Design the outer half of a right-handed mecanum wheel's hub; 40,000 a year. The axle is z, pointing outward, and z = 0 is the joint with the inner half.

Nine rollers stand 40° apart, centred 24.2 mm from the axle at z = 0. The first is on +x with its axis along (0,1,1). Each is 11.6 mm thick, 9.2 at the ends, on a sleeve 23.4 long with a 2 × 28 steel pin through it. They must stand in this half unaided while the other goes on. They meet the floor at radius 30; play, squash and camber take up to 1 mm. One roller may carry 6 N.

At radius 13.7 the inner half has 2.5 mm locating holes at 36° and 180°, and 2 mm tapping screws every 72° from 0°, reaching z = 6. A 28.1 mm cap rests at z = 5.3, its top at 12.2, notched for 4.4 mm posts over the screws up to z = 8. A 2 mm axle screw passes through; the drive coupling presses on the middle at z = 0.

Forty thousand a year with this much shape means moulding, and ABS is tough and takes tapping screws.

A drum of 16.1 mm radius carries nine lobes, one beside each roller. Each lobe holds a pin end in a slot that opens toward the joint. The slot is 1.92 mm wide, so it grips the 2 mm pin by 0.08 mm and keeps the roller standing. The pin goes 2.1 mm into the lobe; even all 6 N on 2 × 2.1 mm² is only 1.4 MPa. The lobes reach 28.7 mm, which leaves 0.3 mm over the floor after the 1 mm allowance. Tapered hollows thin the lobes from behind against sink marks.

The floor is 1.8 mm thick. Five bosses, 4.4 mm at the foot and ending at z = 7.8, have blind pilots 6.7 mm deep for the screws. Two 2.2 mm pegs, at unequal angles, let the halves close only one way. A central post rises to z = 5.3 for the cap, so the axle screw clamps straight through to the coupling.

The part in build123d (millimetres):

```python
"""Outer hub right hand."""

import functools
import math
from build123d import *

UP = (Align.CENTER, Align.CENTER, Align.MIN)
DOWN = (Align.CENTER, Align.CENTER, Align.MAX)
M2_HOLE = 2.4
WHEEL_R = 30
WHEEL_HALF = 13
ROLLERS = 9
ROLLER_ANGLE = 45
ROLLER_D = 11.6
ROLLER_END_D = 9.2
ROLLER_CIRCLE = WHEEL_R - ROLLER_D / 2
CORE_L = 23.4
PIN_D = 2
PIN_L = 28
PIN_GRIP = 0.08  # of the outer hub half, which holds the rollers up until the wheel is closed
PIN_END_PLAY = 0.15  # at each end
SEAT_THROAT = 8.3  # where a pin's seat begins to flare
SEAT_FLARE = 20  # degrees
ROLLER_SEAT = CORE_L / 2 + 0.2  # from a roller's middle to the face of a lobe
CREST_R = 17.3
FLANGE_BORE_R = 17.1
FLANGE_UNDER = 9.2
FLANGE_PARTING = 10
LOBE_R = WHEEL_R - 1.3  # the rollers' play, the treads' squash and the wheel's camber take 1 of it at most
LOBE = [(0, 24.9, 0.08), (5.5, 24, 0), (9.5, 23.8, 0), (12, 24.9, 0.25), (14.3, 27.1, 0.75), (17.5, 28.3, 0.97), (22, LOBE_R, 1), (26.5, 28.45, 0.97), (30.5, 27.5, 0.68), (35, 26, 0.25)]  # degrees past the roller, reach, swell
LOBE_CROWN = 2.3  # how much fuller than the flange a lobe is outside
LOBE_BELLY = 7  # and inside, where it takes the pin
LOBE_CORING = (22, 29.5)  # radius and degrees of the hollow under a lobe
DRUM_R = 16.1
HUB_WALL = 1.8
HUB_FILLET = 0.6
HUB_SCREWS = 5
HUB_SCREW_CIRCLE = 13.7
HUB_BOSS_D = 4.4
HUB_BOSS_TOP = 7.8
HUB_PILOT = 1.6
HUB_PILOT_DEPTH = 6.7
HUB_PEGS = (36, 180)  # degrees: the halves go together one way only
HUB_PEG_D = 2.2
HUB_PEG_L = 2
CAP_R = 14.2
CAP_SEAT = 5.3
CAP_PARTING = 9
CAP_TOP = 12.2


def rounded_outline(corners):
    """A face through corners (x, y, radius)."""
    with BuildSketch(mode=Mode.PRIVATE) as outline:
        Polygon(*[c[:2] for c in corners], align=None)
        for x, y, radius in corners:
            if radius:
                fillet(outline.vertices().sort_by_distance((x, y, 0))[0], radius)
    face = outline.face()
    return face if face.normal_at().Z > 0 else -face


def turned(*points):
    """A profile of (radius, z) or (radius, z, corner radius), ready to revolve about z."""
    return Plane.XZ * rounded_outline([(*point, 0)[:3] for point in points])


def polar(radius, degrees):
    return radius * math.cos(math.radians(degrees)), radius * math.sin(math.radians(degrees))


def roller_plane(along=0):
    """Square to the first roller's axis of a right-handed wheel, so far along from the roller's middle."""
    return Plane((ROLLER_CIRCLE, 0, 0), x_dir=(1, 0, 0), z_dir=(0, *polar(1, ROLLER_ANGLE))).offset(along)


def flange_ring(sweep):
    """One contour of the flange: sweep 0 is the crest, 90 the rim and 180 the root of its underside."""
    rise, share = polar(1, sweep)
    if rise > 0:
        plain, extra = WHEEL_HALF - FLANGE_PARTING - 0.6 * share, LOBE_CROWN * share ** 2
    else:
        plain, extra = FLANGE_PARTING - FLANGE_UNDER, LOBE_BELLY * math.sin(share * math.pi / 2) ** 2
    turns = [(angle + k * 360 / ROLLERS, reach, swell) for k in range(ROLLERS) for angle, reach, swell in LOBE]
    points = [Vector(*polar(CREST_R + share * (reach - CREST_R), angle), FLANGE_PARTING + rise * (plain + extra * swell)) for angle, reach, swell in turns]
    return Wire([Edge.make_spline(points, periodic=True, parameters=[t[0] for t in turns] + [360])])


def roller_arch(along, radius):
    """An arch over the roller, open and flared toward the middle of the wheel."""
    (x, y), flare, depth = polar(radius, 8), 1.1, 8
    with BuildSketch(roller_plane(along), mode=Mode.PRIVATE) as arch:
        with BuildLine():
            ThreePointArc((x, -y), (0, -radius), (-x, -y))
            Polyline((-x, -y), (-x - flare, depth - y), (x + flare, depth - y), (x, -y))
        make_face()
    return arch.sketch


def roller_pocket():
    """Room for one roller's end."""
    with BuildPart(mode=Mode.PRIVATE) as pocket:
        loft([roller_arch(ROLLER_SEAT, ROLLER_END_D / 2 + 0.5), roller_arch(3, ROLLER_D / 2 + 0.9)])
    return pocket.part


def pin_seat(width):
    """The slot that holds a pin's end. Toward the other hub half it opens as a funnel, which gathers a pin that stands 0.7 off"""
    half, end, depth = width / 2, PIN_L / 2 + PIN_END_PLAY, 4
    tip = roller_plane(end).from_local_coords((0, half))
    flare = depth * math.tan(math.radians(SEAT_FLARE))

    def plan(z, wider=0):
        outline = rounded_outline([(-half - wider, 0, 0), (half + wider, 0, 0), (half + wider, tip.Y + wider, 0.7 + wider), (-half - wider, tip.Y + wider, 0.7 + wider)])
        return Pos(ROLLER_CIRCLE, 0, z) * outline

    with BuildPart(mode=Mode.PRIVATE) as seat:
        loft([plan(WHEEL_HALF), plan(SEAT_THROAT), plan(SEAT_THROAT - depth, flare)], ruled=True)
        with BuildSketch(roller_plane(ROLLER_SEAT - 3)):  # the floor lies along the pin, and the end square to it
            with Locations((0, -PIN_D / 2)):
                Rectangle(4 * PIN_D, 6 * PIN_D, align=(Align.CENTER, Align.MIN))
        extrude(amount=end - ROLLER_SEAT + 3, mode=Mode.INTERSECT)
    return seat.part


@functools.cache
def lobe_ring():
    with BuildPart(mode=Mode.PRIVATE) as ring:
        add(Solid.make_loft([flange_ring(sweep) for sweep in range(0, 181, 12)]))
        Hole(FLANGE_BORE_R)
        with PolarLocations(0, ROLLERS):
            add(roller_pocket(), mode=Mode.SUBTRACT)
        with Locations((0, 0, FLANGE_PARTING - 0.1)), PolarLocations(LOBE_CORING[0], ROLLERS, start_angle=LOBE_CORING[1]):
            Cone(1.7, 1.4, 7, align=DOWN, mode=Mode.SUBTRACT)
    return ring.part


def lobed_flange(seat_width):
    """The ring of lobes that both hub halves carry."""
    seat = pin_seat(seat_width)
    with BuildPart(mode=Mode.PRIVATE) as flange:
        add(lobe_ring())
        with PolarLocations(0, ROLLERS):
            add(seat, mode=Mode.SUBTRACT)
    return flange.part


def hub_screw_circle():
    return PolarLocations(HUB_SCREW_CIRCLE, HUB_SCREWS)


@functools.cache
def make_outer_hub_right_hand():
    lead = 0.4
    drum = [(0, 0), (DRUM_R, 0), (DRUM_R + 0.2, FLANGE_UNDER, HUB_FILLET), (FLANGE_BORE_R, FLANGE_UNDER), (FLANGE_BORE_R, WHEEL_HALF)]
    recess = [(CAP_R + lead, CAP_TOP + 0.1), (CAP_R, CAP_TOP - lead), (CAP_R, CAP_PARTING), (CAP_R - 0.3, HUB_WALL, HUB_FILLET), (3.25, HUB_WALL, HUB_FILLET), (3.1, CAP_SEAT), (0, CAP_SEAT)]
    with BuildPart() as hub:
        revolve(turned(*drum, *recess), Axis.Z)
        with Locations((0, 0, HUB_WALL)), hub_screw_circle():  # screw bosses
            Cone(HUB_BOSS_D / 2, HUB_BOSS_D / 2 - 0.15, HUB_BOSS_TOP - HUB_WALL, align=UP)
        with hub_screw_circle():
            Cone(HUB_PILOT / 2 + 0.04, HUB_PILOT / 2 - 0.04, HUB_PILOT_DEPTH, align=UP, mode=Mode.SUBTRACT)
        Cone(M2_HOLE / 2, M2_HOLE / 2 + 0.08, CAP_SEAT, align=UP, mode=Mode.SUBTRACT)
        with Locations(*[polar(HUB_SCREW_CIRCLE, angle) for angle in HUB_PEGS]):
            Cylinder(HUB_PEG_D / 2, HUB_PEG_L, align=DOWN)
        chamfer(hub.edges().group_by(Axis.Z)[0], lead)
        add(lobed_flange(PIN_D - PIN_GRIP))
    return hub.part


result = make_outer_hub_right_hand()
```
